- Job: one corner's leg on a small quadcopter; it also guards the lower end of that corner's motor.
- Datum: rotor axis at floor level; u toward the craft's end, v outboard, z up.
- Joins the shell's skirt at z 25.3, which spans u -16.6 to 14.1 and reaches v 16.6. Bosses with 2.3 mm spigots, 0.4 mm long, at (-14.4, 14.4) and (11.7, 12.2) take 1.2 mm screws driven from below.
- Motor: axis at (-9.6, 7.2), 8.5 mm across. Its end cap, 9.8 mm across and tapering to 6.8 mm, reaches down to z 2.55. The leg must catch it within 1 mm if it slips.
- The motor sheds 3 W to the air. Its two 0.7 mm leads rise at v 13.4.
- Keep clear of the rotor's 8.4 mm bearing tube on the datum axis; its shaft comes down to z 16.2.
- A 1 mm pad goes under the sole.
- Hard landing: 12 N upward at (-9.6, 7).
- 100,000 a year of this hand.

The motor needs a guard, but also air. The leg is therefore a channel, open inboard above a low toe at z 4.6. The opening cools the motor and clears the bearing tube.

I mould it in ABS with 1.15 mm walls. The edge of the open side leans 3°, so that the mould's halves can shut along it. Near the foot the channel has about 30 mm² of section, so 12 N gives 0.4 MPa in direct compression, with some bending on top because the load sits near the open side.

The floor's upper face is at z 2.15. A slipping motor drops 0.4 mm and lands.

A 3 mm cap follows the skirt's outline and spreads the landing load into it. Below the cap the leg is narrower: one side slants from u 7.2 to -2.6 at the foot, and the opposite outboard corner is cut off by 5 to 6 mm. Both shapes leave a straight path for the screwdriver to the two screws.

CAD program (CadQuery, mm):

```python
"""Leg A."""

import math
import cadquery as cq

DRAFT = 1.5
SHUT_OFF = 3  # the least lean of an edge along which the mould's halves shut on each other
PLAY = 0.2
HUB_SCREW = (1.2, 7, 0.9, 1.4)
LEG_SCREW = (*HUB_SCREW[:2], 0.95, 1.4)  # the same screw, in a wider pilot for ABS
BEVEL = 1.4
BEVEL_R = 1.2
RIM = 30.4
POD_U, POD_V = (-16.5, 14), (-14.5, 16.5)
SKIRT_V = 7
SEAM = 25.3
SPIGOT = 0.4
PAD_T, TOE, CAP_BOTTOM, LEG_WALL, SOLE_R = 1.0, 4.6, 22.3, 1.15, 1.6
LEG_ROWS = [(PAD_T, -16.1, -2.6, 15.1, 1.7, 5.0, 2.3), (CAP_BOTTOM, -16.45, 7.2, 16.45, 1.2, 6.0, 2.3)]
LEG_SCREWS = [(-14.4, 14.4), (11.7, 12.2)]
LEG_SEAT = 23.3
LEG_SPIGOT = 2.3
FAR = 150


def slope(degrees):
    return math.tan(math.radians(degrees))


def rounded(corners):
    """A face through corners (x, y) or (x, y, radius)."""
    points = [c[:2] for c in corners]
    face = cq.Sketch().polygon(points + points[:1])
    for x, y, *radius in corners:
        if radius:
            face = face.reset().vertices(cq.selectors.NearestToPointSelector((x, y, 0))).fillet(radius[0])
    return face.reset()


def pins(start, end, d):
    """A pin at each of the leg's screws."""
    return cq.Workplane("XY", origin=(0, 0, start)).pushPoints(LEG_SCREWS).circle(d / 2).extrude(end - start)


def leg_section(z, inset):
    t = (z - LEG_ROWS[0][0]) / (LEG_ROWS[1][0] - LEG_ROWS[0][0])
    _, upright, slanted, outboard, inboard, wide, narrow = [a + t * (b - a) for a, b in zip(*LEG_ROWS)]
    upright, slanted, outboard, inboard = upright + inset, slanted - 1.1 * inset, outboard - inset, inboard + inset
    wide, narrow = wide - 0.6 * inset, narrow - 0.6 * inset
    return rounded([(upright, inboard, 2.8 - inset), (slanted, inboard, 2.8 - inset), (slanted, outboard - narrow, 2), (slanted - narrow, outboard, 2),
                    (upright + wide, outboard, 2), (upright, outboard - wide, 2)])


def leg_body(inset, top=CAP_BOTTOM):
    """The leg as a closed taper, so far inside its outer face."""
    sections = [leg_section(z, inset).moved(cq.Location(cq.Vector(0, 0, z))) for z in (PAD_T + inset, top)]
    return cq.Workplane("XY").placeSketch(*sections).loft(ruled=True).edges("<Z").fillet(SOLE_R - inset)


def leg_window():
    """The leg's open side, above the toe; its edge leans, and meets the skirt's at the seam."""
    knee, top = [(SKIRT_V + (z - SEAM) * slope(SHUT_OFF), z) for z in (TOE + 1.2, SEAM + 20)]
    profile = rounded([(-FAR, TOE), (SKIRT_V - 2.5, TOE), (*knee, 1.5), top, (-FAR, top[1])])
    return cq.Workplane("YZ").placeSketch(profile).extrude(FAR, both=True)


def cap_plan(inset):
    """The skirt's outline at the seam, run on inboard."""
    grow, bevel = (RIM - SEAM) * slope(DRAFT) - inset, BEVEL - 0.6 * inset
    u0, u1, v = POD_U[0] - grow, POD_U[1] + grow, POD_V[1] + grow
    return rounded([(u0, 0), (u1, 0), *[(*corner, BEVEL_R) for corner in ((u1, v - bevel), (u1 - bevel, v), (u0 + bevel, v), (u0, v - bevel))]])


def make_leg_a():
    cap = cq.Workplane("XY", origin=(0, 0, SEAM)).placeSketch(cap_plan(0)).extrude(CAP_BOTTOM - SEAM, taper=1)
    return (
        leg_body(0)
        .union(cap)
        .cut(leg_body(LEG_WALL, SEAM + 0.1))
        .cut(leg_window())
        .cut(pins(CAP_BOTTOM - 0.01, LEG_SEAT, 2.5))
        .cut(pins(SEAM - SPIGOT, SEAM + 1, LEG_SPIGOT + PLAY))
        .cut(pins(CAP_BOTTOM, SEAM + 1, LEG_SCREW[3]))
    )


result = make_leg_a()
```
